- Hidden bone of a serving figure's right arm: it holds one side of a tray.
- Datum: floor at the robot's centre; x to the robot's left, y rearward, z up, mm.
- Shoulder: a steel tab, 20 high, is joined along the bone's rear from x −115 to −175, its front face at y 57.5, centre z 987. A beam ends at x −115.
- The arm's shell drops at x −252 from the shoulder to an elbow at y 22, z 790, then runs forward, 4.5° inward, to y −337. Inside it leaves 32 across at the far end, and more elsewhere, except at its ribs: they are bored 25.3 and glued to the bone.
- Tray rail: two M4 screws from above, at (−232.8, −199.2) and (−223.2, −320.9). Their thread is in an aluminium core, 20 across and 154 long, glued in the bone's far end.
- Load: 62 N down at y −318, all day; the bone may tilt by 0.5° at most.
- 60 a year.

Tilt decides, not strength. The load acts 363 mm ahead of the shoulder, so 22.5 N m bends the upper arm and twists the shoulder end.

A 25 x 2 tube in S355 sees 29 MPa in bending. Forearm, upper arm and shoulder together tilt by about 0.3°. A 20 x 2 tube would reach 0.6° and miss the limit.

One tube with two bends needs no weld at the elbow. Both bends have a 50 mm radius, twice the diameter, and about 100 mm of straight tube lies between them for the bender's clamp. The first leg stays straight for 86 mm, so that the tab lies along it for its weld. It starts at x −115.5, half a millimetre clear of the beam.

The two rail holes, 4.5 mm, go through the upper wall only and are drilled in a jig after bending, so they sit true to the forearm.

The part in build123d (millimetres):

```python
"""Arm tube right."""

import functools
from build123d import *

ARM_X, ARM_Y, TOE_IN = 252, 45, 4.5
SHOULDER_Z, ELBOW_Y, FOREARM_Z, TUBE_END = 987, 22, 790, -338  # axis of the arm tube
RAIL_SCREWS = (-200, -322)  # along the arm
BAR_LENGTH = 230
TUBE_D, TUBE_WALL, TUBE_BEND, TUBE_START = 25, 2, 50, BAR_LENGTH / 2 + 0.5


def pegs(frame, spots, d, low=-50, high=50):
    """Cylinders square to frame, for bosses and holes."""
    return [Solid.make_cylinder(d / 2, high - low, Plane(frame.from_local_coords((x, y, low)), frame.x_dir, frame.z_dir)) for x, y in spots]


def arm_place(side):
    return Pos(side * ARM_X, ARM_Y, 0) * Rot(0, 0, -side * TOE_IN) * Pos(0, -ARM_Y, 0)


def on_arm(side, y, z):
    return (arm_place(side) * Pos(0, y, z)).position


def arm_line(side):
    """Corners of the arm tube's axis."""
    return [Vector(side * TUBE_START, ARM_Y, SHOULDER_Z), on_arm(side, ARM_Y, SHOULDER_Z), on_arm(side, ELBOW_Y, FOREARM_Z), on_arm(side, TUBE_END, FOREARM_Z)]


@functools.cache
def make_arm_tube_left():
    with BuildPart() as tube:
        with BuildLine():
            FilletPolyline(*arm_line(1), radius=TUBE_BEND)
        with BuildSketch(Plane(arm_line(1)[0], z_dir=(1, 0, 0))):
            Circle(TUBE_D / 2)
            Circle(TUBE_D / 2 - TUBE_WALL, mode=Mode.SUBTRACT)
        sweep()
        add(pegs(Plane.XY, [tuple(on_arm(1, y, 0))[:2] for y in RAIL_SCREWS], 4.5, FOREARM_Z, 820), mode=Mode.SUBTRACT)
    return tube.part


piece = make_arm_tube_left()

with BuildPart() as part:
    add(piece)
    mirror(about=Plane.YZ, mode=Mode.REPLACE)

result = part.part
```
